The cast base of a foundry robot is open underneath, where its cables loop. This part closes that opening against grit and spray.
- Datum: the machined seat round the opening, 13 mm above the floor, and the opening's centre.
- Opening 380 mm across; the recess round the seat is 424 mm across.
- Twelve M6 threads, 8.5 mm deep, evenly spaced on a 402 mm circle, one of them straight ahead.
- A foam gasket lies between, 2 mm thick when fitted.
- Nothing, screw heads included, may touch the floor.
- It carries the gasket's pressure and, if the air hose inside the base leaks, up to 0.3 bar from within, at which the base's relief valve opens.
- 1,200 a year.

The height decides the thickness. Of the 13 mm under the seat the gasket takes 2 and an M6 socket head 6, which leaves 5. A 3 mm sheet keeps the heads 2 mm off the floor.

It also withstands a leaking hose. 0.3 bar over the 380 mm opening is 3.4 kN, or about 280 N on each screw. Taken as a disc resting on the 402 mm screw circle, the sheet sees about 170 N/mm² against a yield of 235, and its middle bulges by up to 6 mm, with 8 mm free beneath it.

It is a plain disc of mild steel S235, cut by laser and painted, with no bends and no drilling. At 420 mm across it covers the seat and keeps 2 mm of play all round in the recess.

The twelve holes are 6.6 mm, so the cast base's threads needn't be exact. They stand about 105 mm apart along the rim, so the sheet has only short spans over which to press on soft foam. The middle has no opening, so the rim is the only joint to seal.

The part in FreeCAD (millimetres):

```python
"""Bottom plate. z = 0 is its face against the gasket, 2 mm below the base's seat; z runs down toward the floor."""

import math

import FreeCAD as App
import Part
from FreeCAD import Vector

CLEAR = {3: 3.4, 4: 4.5, 5: 5.5, 6: 6.6, 8: 9, 10: 11, 12: 13.5, 16: 18}
COVER_SHEET = 3
BOTTOM_PLATE_D = 420
BOTTOM_CIRCLE = 402
BOTTOM_COUNT = 12


def polar(radius, angle):
    return radius * math.cos(math.radians(angle)), radius * math.sin(math.radians(angle))


def ring(circle, count, start=0):
    return [Vector(*polar(circle / 2, start + 360 * k / count), 0) for k in range(count)]


def holes(points, d, depth):
    return [Part.makeCylinder(d / 2, depth, p) for p in points]


d = BOTTOM_PLATE_D
circle = BOTTOM_CIRCLE
start = 0
count = BOTTOM_COUNT
thick = COVER_SHEET

plate = Part.makeCylinder(d / 2, thick)
plate = plate.cut(holes(ring(circle, count, start), CLEAR[6], thick))

result = plate
Part.show(result)
```
